- One of two folding blades on a spraying drone's rotor that turns counter-clockwise seen from above.
- Datum: the M8 pivot bolt, 46 mm from the rotor's axis. The tip circle is 1,372 mm.
- The root sits between two flat plates 14 mm apart, with a 1 mm washer, 33 mm across, on each side.
- It swings by hand to both sides; 10 mm spacers stand 33 mm inboard of the pivot and 13 mm to each side.
- Lift for the pair: 139 N at 1,370 rpm in hover, 269 N near 1,910 rpm at most.
- Sun, rain and chemicals; stiffness and balance must not change when wet.
- 80,000 a year.

A blade that takes up water grows heavier and softer, so I mould it in PPS with 40% glass rather than in nylon. At this volume a mould gives the twisted shape at once and repeats the mass well.

From the pivot to the tip is 640 mm. The chord peaks at 97 mm, and the pitch falls from 16 to 7 degrees as the air speed rises outward. The profile is thickest at a quarter of the chord, which moves the mass forward against flutter. I estimate it free of flutter to 2,550 rpm; that needs a test.

The root is 12 mm thick to fill the gap between the washers, with a 17 mm end radius that clears the spacers. Pockets core it out to a 3.6 mm web with ribs, since a solid block would sink and cool slowly. At 1,910 rpm about 0.26 kg pulls with some 3.4 kN, or 35 MPa on the bolt's bearing area.

The part in CadQuery (millimetres):

```python
"""Ccw blade."""

import math
import cadquery as cq

ROTOR_D = 1372
BLADE_PIVOT = 46
BLADE_HOLE = 8.2
BLADE_ROOT_R = 18
BLADE_ROOT_T = 12
BLADE_L, BLADE_CONING = ROTOR_D / 2 - BLADE_PIVOT, 1
BLADE_ROWS = [(32, 32, 16, 0, 6, 0), (60, 40, 20, 6, 6, 1), (105, 70, 30, 15, 6, 3), (165, 95, 38, 16, 5.8, 5), (250, 97, 38, 13, 5.5, 5),
              (360, 82, 32, 10.5, 5.2, 4), (470, 65, 25, 9, 5, 3), (560, 50, 17, 8, 4.6, 2), (615, 36, 8, 7, 3.4, 1), (BLADE_L, 20, -1, 7, 2.4, 0.5)]
BLADE_PROFILE = ((0, 0), (0.05, 0.62), (0.14, 0.95), (0.26, 1), (0.45, 0.8), (0.7, 0.26), (1, 0))  # shares of chord and thickness


def tan(degrees):
    return math.tan(math.radians(degrees))


def blade_line(row, hand, skin):
    """Points from leading to trailing edge on the upper skin (1), the lower (-1) or the camber line (0)."""
    x, chord, lead, pitch, thick, camber = row
    rise = max(x - BLADE_ROWS[1][0], 0) * tan(BLADE_CONING)
    return [cq.Vector(x, hand * (lead - s * chord), rise + (lead - s * chord) * tan(pitch) + 4 * camber * s * (1 - s) + skin * (0.55 + t * (thick - 1.1) / 2)) for s, t in BLADE_PROFILE]


def blade_spline(points):
    return cq.Edge.makeSpline(points, parameters=[(p.y - points[0].y) / (points[-1].y - points[0].y) for p in points])


hand = 1

sections = []
for row in BLADE_ROWS:
    upper, lower = blade_line(row, hand, 1), blade_line(row, hand, -1)
    sections.append(cq.Wire.assembleEdges([blade_spline(upper), cq.Edge.makeLine(upper[-1], lower[-1]), blade_spline(lower[::-1]), cq.Edge.makeLine(lower[0], upper[0])]))
r, half = BLADE_ROOT_R, BLADE_ROOT_T / 2

pockets = (  # cored root
    cq.Sketch()
    .push([(18, 0)])
    .rect(2 * r + 31, 2 * r - 5)
    .reset()
    .vertices()
    .fillet(r - 3.5)
    .reset()
    .push([(18, 0)])
    .rect(80, 2.4, mode="s")
    .reset()
    .circle(BLADE_HOLE / 2 + 3, mode="s")
    .push([(0, 0), (15, 0), (32, 0)])
    .rect(2, 2 * r, mode="s")
    .reset()
    .vertices()
    .filter(lambda v: abs(v.X - 37) > 0.01)  # the end round runs smoothly into the sides at x = 37
    .fillet(1)
    .reset()
)
cores = cq.Workplane("XY", origin=(0, 0, -half)).placeSketch(pockets).extrude(half - 1.8, taper=2)

root = (
    cq.Workplane("XY", origin=(18, 0, 0))
    .placeSketch(cq.Sketch().rect(2 * r + 36, 2 * r).vertices().fillet(r - 1).reset())
    .extrude(half, taper=1)
    .mirror("XY", union=True)
)
wing = (
    root.union(cq.Workplane(obj=cq.Solid.makeLoft(sections)))
    .cut(cores)
    .cut(cores.mirror("XY"))
    .cut(cq.Workplane("XY").circle(BLADE_HOLE / 2).extrude(half, both=True))
)

result = wing
```
